- Lifts one corner of a 2.8 kg quadcopter; turns clockwise seen from above.
- Must give 14 N at 7,000 rpm for no more than 0.27 N m. It hovers at about 4,900 rpm.
- Datum: the motor's flat seat, 22 mm across, on the rotor's axis.
- A 4 mm shaft end stands 5 mm above the seat and centres the propeller.
- Two M3 threads in the seat, 12 mm apart. A round metal cap covers the hub's top.
- The neighbouring rotor's axis is 389 mm away and carries a propeller of the same size; keep at least 40 mm between tips.
- Peak motor torque 0.45 N m.
- 400 a year, all of equal shape.

A large disc needs the least power, so I go close to the room allowed: 340 mm, which leaves 49 mm between tips.

A thin twisted blade suits moulding at 400 propellers a year, and glass-filled nylon gives it stiffness. In plan the blade is widest, 36 mm, at 56 mm radius and narrows to 5 mm at the tip. Its angle falls from about 17° there to 8° at the tip, because the outer blade moves faster. The trailing edge keeps 0.45 mm so that it fills, and the mould parts along both edges.

The hub is 24 mm across and 10.5 mm high. Two pockets, open under the cap, thin out the solid plastic and leave a 2.5 mm floor. Pockets and screw holes taper so that the cores pull out.

Centring cannot rely on moulded accuracy, so the pilot is reamed to 4.02 mm. Each propeller is then balanced.

CAD program (FreeCAD, mm):

```python
"""Propeller CW. z = 0 is halfway up the hub, 5.25 mm above the motor's seat."""

import math

import FreeCAD as App
import Part
from FreeCAD import Vector

SEAT_D = 22
HUB_D, HUB_H, HUB_SCREWS, HUB_PILOT = 24, 10.5, 12, 4.02
BLADE_NOSE, BLADE_TAIL = 0.2, 0.45
BLADE = [(8, 7, 1.4, -7, -3, 3.2), (20, 8.5, 2.4, -10, -3.8, 3.1), (32, 10.5, 3.2, -15, -4.9, 2.8), (44, 12, 3.8, -20.5, -6.1, 2.5),
         (56, 13, 4.2, -23, -6.5, 2.3), (68, 13, 4.3, -19.5, -4.7, 2.1), (80, 12.5, 4.3, -16.5, -3.1, 1.9), (95, 11.5, 4.2, -13.5, -1.6, 1.7),
         (112, 10, 4.1, -11, -0.1, 1.5), (130, 8.5, 4, -9, 0.9, 1.3), (148, 7, 3.9, -7, 1.7, 1.1), (162, 5, 3.7, -5.5, 2.2, 0.9), (170, 1, 3.2, -4, 2.5, 0.7)]


def section(points):
    """Half the section of a round piece, as (radius, z)."""
    corners = [Vector(x, 0, z) for x, z in points]
    return Part.Face(Part.makePolygon(corners + corners[:1]))


def bezier(*poles):
    curve = Part.BezierCurve()
    curve.setPoles(list(poles))
    return curve.toShape()


def blade_section(row, hand):
    """An aerofoil with a round nose, a nearly flat underside and a thin tail; the mould parts on a narrow land at each edge."""
    x, lead, lead_z, trail, trail_z, crown = row
    a, b, up = Vector(x, hand * lead, lead_z), Vector(x, hand * trail, trail_z), Vector(0, 0, 1)
    nose, tail = up * (BLADE_NOSE / 2), up * (BLADE_TAIL / 2)
    return Part.Wire([
        Part.makeLine(a + nose, a - nose),
        bezier(a - nose, a - nose - up * (0.45 * crown), a + (b - a) * 0.2 - nose, b - tail),
        Part.makeLine(b - tail, b + tail),
        bezier(b + tail, a + (b - a) * 0.4 + nose + up * (1.5 * crown), a + nose + up * (0.9 * crown), a + nose),
    ])


def slot(y, z, half_length, radius):
    """Outline of a slot along x; half_length runs from its middle to the centre of an end."""
    c = half_length
    return Part.Wire([
        Part.makeLine(Vector(-c, y - radius, z), Vector(c, y - radius, z)),
        Part.Arc(Vector(c, y - radius, z), Vector(c + radius, y, z), Vector(c, y + radius, z)).toShape(),
        Part.makeLine(Vector(c, y + radius, z), Vector(-c, y + radius, z)),
        Part.Arc(Vector(-c, y + radius, z), Vector(-c - radius, y, z), Vector(-c, y - radius, z)).toShape(),
    ])


def hub_hollows():
    """Cored pockets and screw holes, all open under the cap."""
    hollows = []
    depth = HUB_H - 2.5
    length, width = 12, 4.6
    draft = depth * math.tan(math.radians(1))
    for y in (-7, 7):
        mouth = slot(y, HUB_H / 2, (length - width) / 2, width / 2)
        floor = slot(y, HUB_H / 2 - depth, (length - width) / 2, width / 2 - draft)
        hollows.append(Part.makeLoft([floor, mouth], True, True))
    for x in (-HUB_SCREWS / 2, HUB_SCREWS / 2):
        hollows.append(Part.makeCone(1.6, 1.75, HUB_H, Vector(x, 0, -HUB_H / 2)))
    return hollows


hand = -1

r, h = HUB_D / 2, HUB_H / 2
blade = Part.makeLoft([blade_section(row, hand) for row in BLADE], True, False, False, 8)
hub = section([(0, -h), (SEAT_D / 2, -h), (r - 0.06, -3.6), (r, 0), (r - 0.1, h), (0, h)])
hub = hub.revolve(Vector(0, 0, 0), Vector(0, 0, 1), 360)
prop = hub.fuse([blade, blade.rotated(Vector(0, 0, 0), Vector(0, 0, 1), 180)]).removeSplitter()
pilot = Part.makeCylinder(HUB_PILOT / 2, HUB_H, Vector(0, 0, -h))
prop = prop.cut(hub_hollows() + [pilot]).removeSplitter()

result = prop
Part.show(result)
```
